Two sprung legs, one from each side, meet under the floor plate of a drone and need a common holder. Origin on the plate's underside, midway between the legs; x along them, z up, mm.

- Legs: level tangs 6.35 wide and 7 deep, on y 0. They slide in from x ±59 and must stop at ±8. An M3 screw from below holds each at ±14.
- Landing: 110 N upward on each leg at x ±200.
- Plate: 3.4 holes at (±50, ±6.5) for M3 screws from above.
- Belly: soft 1 mm plastic sheet, its top at z −10.5, hung from this part without being crushed. It has 6.2 holes at (±14, 0) and (±50, 6.5), with M3 screws from below, each under a washer 9 wide and 0.8 thick.
- A camera mount hangs on M4 screws at (±46, −22).
- 160 a year; mass matters.

Equal legs on opposite sides suggest a single beam, in which most of their moment cancels before it reaches the thin plate. It is milled from 7075-T6 in two set-ups, as every feature opens up or down.

Two slots, 6.65 wide and 7.3 deep, take the tangs from either end. Flared mouths guide them in, and 16 mm of solid metal in the middle stops them. Small round reliefs let a cutter leave square corners.

On landing each tang levers about its mouth and presses its tail down with 110 x 141 / 51 = 304 N. With the plate screws at x 50, the beam sees about 12.5 N m beside the slot's end, or some 140 MPa of about 500.

Bosses 1 mm high, as thick as the belly, pass through its holes. The screws clamp their washers on the bosses and the sheet hangs free on the washers' rims; the bare heads, 5.7 wide, would slip through its holes. Two short arms reach out to the M4 threads, and the outline is cut away elsewhere to save mass.

CAD program (build123d, mm):

```python
"""Leg socket. A beam under the lower plate, in which the moments of a left and a right leg cancel."""

from build123d import *

DOWN = (Align.CENTER, Align.CENTER, Align.MAX)
M3_CLEAR, M3, M4 = 3.4, 3, 4
SHELL_WALL = 1
SOCKET_H = 10.5
LEG_Y = 68
LEG_T = 6.35
LEG_ROOT = 7
LEG_END, LEG_SCREW, LEG_PLAY = 8, 14, 0.3  # its tang in the socket, from the body's centre line
POST_XY = 46  # thumb screws of the camera mount
SOCKET_LENGTH, SOCKET_W, SOCKET_STEM, SOCKET_BOLT, SOCKET_BOSS = 118, 11.6, 10, (50, 6.5), 5.6
SOCKET_SLOT, SOCKET_DEEP, SOCKET_FLARE, RELIEF_D = LEG_T + LEG_PLAY, LEG_ROOT + LEG_PLAY, (2, 0.6), 3.2
CORNERS = [(1, 1), (-1, 1), (-1, -1), (1, -1)]


def socket_outline():
    end, half, stem = SOCKET_LENGTH / 2, SOCKET_W / 2, POST_XY - LEG_Y - SOCKET_STEM / 2
    inner, outer, lug = POST_XY - SOCKET_STEM / 2, POST_XY + SOCKET_STEM / 2, SOCKET_BOLT[1] + 3.5
    right = [(inner, -half), (inner, stem), (outer, stem), (outer, -14), (end, -6), (end, 6), (end - 4, lug), (POST_XY, lug), (POST_XY - 10, half)]
    with BuildSketch() as outline:
        Polygon(*right, *((-x, y) for x, y in reversed(right)), align=None)
        fillet(outline.vertices(), 3.5)
    return outline.sketch


SOCKET_BOSSES = [(s * x, y) for s in (-1, 1) for x, y in ((LEG_SCREW, 0), SOCKET_BOLT)]
SOCKET_RELIEFS = [(sx * (LEG_END + 1.1), sy * (SOCKET_SLOT / 2 - 1.1)) for sx, sy in CORNERS]

end, half = SOCKET_LENGTH / 2, SOCKET_SLOT / 2
with BuildPart() as socket:
    extrude(socket_outline(), -SOCKET_H)
    with Locations(*((x, y, -SOCKET_H) for x, y in SOCKET_BOSSES)):
        Cylinder(SOCKET_BOSS / 2, SHELL_WALL, align=DOWN)
    with BuildSketch():  # slots with a flared mouth, and an end that stops the tang
        with PolarLocations(0, 2):
            Polygon((LEG_END, -half), (end - SOCKET_FLARE[0], -half), (end, -half - SOCKET_FLARE[1]), (end, half + SOCKET_FLARE[1]), (end - SOCKET_FLARE[0], half), (LEG_END, half), align=None)
        with Locations(*SOCKET_RELIEFS):
            Circle(RELIEF_D / 2)
    extrude(amount=-SOCKET_DEEP, mode=Mode.SUBTRACT)
    with GridLocations(2 * LEG_SCREW, 1, 2, 1):
        Cylinder(M3_CLEAR / 2, 3 * SOCKET_H, mode=Mode.SUBTRACT)
    with GridLocations(2 * SOCKET_BOLT[0], 2 * SOCKET_BOLT[1], 2, 2):
        Cylinder(M3 / 2, 3 * SOCKET_H, mode=Mode.SUBTRACT)
    with Locations((-POST_XY, POST_XY - LEG_Y), (POST_XY, POST_XY - LEG_Y)):
        Cylinder(M4 / 2, 3 * SOCKET_H, mode=Mode.SUBTRACT)

result = socket.part
```
